Four axes of our wafer stage find their home with inductive sensors, M5 × 0.5 and 30 mm long, each set to its gap with two nuts (7 mm across flats, 2.5 high). I'd like one bracket for all four.

Each place is an upright aluminium face with two M3 threads, 16 mm apart on a level line. The sensor stands upright midway between them, its axis 9 mm off the face, where the edge of the rotary axis's gear passes. Heights count from the threads. Two sensors look down, with their tips at −10.2 mm. The others look up, with tips at 26.1 and 31.5 mm. Gaps are 0.4 to 0.8 mm and must stay as set while the stage speeds up at 6.6 m/s².

At the end of its travel the stage leaves 30 mm beside the face. The sensor weighs 4 g. It must be possible to remove bracket and sensor together. That makes 400 a year.

Three different tip heights and one bracket: the sensor's own 30 mm thread has to make up the difference. So the bracket is a plain angle with a level flange, through which the sensor passes with a nut on each side.

The flange's top lies 13 mm above the screws. From there the tips are 23.2 mm down, or 13.1 and 18.5 mm up. In each case at least 6.8 mm of thread is left on the other side for a nut.

It is laser-cut from 1.5 mm stainless 304 and bent once, 24 mm wide. For a 4 g sensor that is ample, and the bright edges need no coating.

The 5.3 mm hole sits 9 mm from the face. The flange is 15 mm deep, so a nut, 8 mm over its corners, lies fully on it and clear of the bend. The screw holes, 3.4 mm wide, are 8 mm to each side of the sensor. Its body leaves 8 − 2.5 = 5.5 mm beside each screw's axis, so a key reaches the screws with the sensor in place.

The model, in FreeCAD:

```python
"""Sensor bracket. Its back lies on y = 0 and its top on z = 0"""

import FreeCAD as App
import Part
from FreeCAD import Vector
import math

DOWN = Vector(0, 0, -1)
BACK = Vector(0, 1, 0)

CLEAR = {3: 3.4, 4: 4.5, 5: 5.5, 6: 6.6, 8: 9, 10: 11}
BRACKET_T = 1.5  # stainless sheet of the small brackets
HOME_D = 5
HOME_OUT = 9
HOME_SCREWS = [Vector(x, 0, -13) for x in (-8, 8)]


def holes(d, points, way, depth):
    return [Part.makeCylinder(d / 2, depth, p, way) for p in points]


def folded(out, down, t, length, r):
    """Bent sheet: a top leg and a back leg with the inside radius r, centred on x = 0."""
    x = -length / 2
    c = r + t  # the bend's axis lies at y = c, z = -c

    def at(y, z):
        return Vector(x, y, z)

    def on_bend(radius):
        d = c - radius * math.sqrt(0.5)
        return at(d, -d)

    edges = [
        Part.LineSegment(at(out, 0), at(c, 0)),
        Part.Arc(at(c, 0), on_bend(c), at(0, -c)),
        Part.LineSegment(at(0, -c), at(0, -down)),
        Part.LineSegment(at(0, -down), at(t, -down)),
        Part.LineSegment(at(t, -down), at(t, -c)),
        Part.Arc(at(t, -c), on_bend(r), at(c, -t)),
        Part.LineSegment(at(c, -t), at(out, -t)),
        Part.LineSegment(at(out, -t), at(out, 0)),
    ]
    section = Part.Face(Part.Wire([e.toShape() for e in edges]))
    return section.extrude(Vector(length, 0, 0))


bracket = folded(HOME_OUT + 6, 18, BRACKET_T, 24, BRACKET_T)
bracket = bracket.cut(
    holes(HOME_D + 0.3, [Vector(0, HOME_OUT, 0)], DOWN, BRACKET_T)
    + holes(CLEAR[3], HOME_SCREWS, BACK, BRACKET_T)
)

result = bracket
Part.show(result)
```
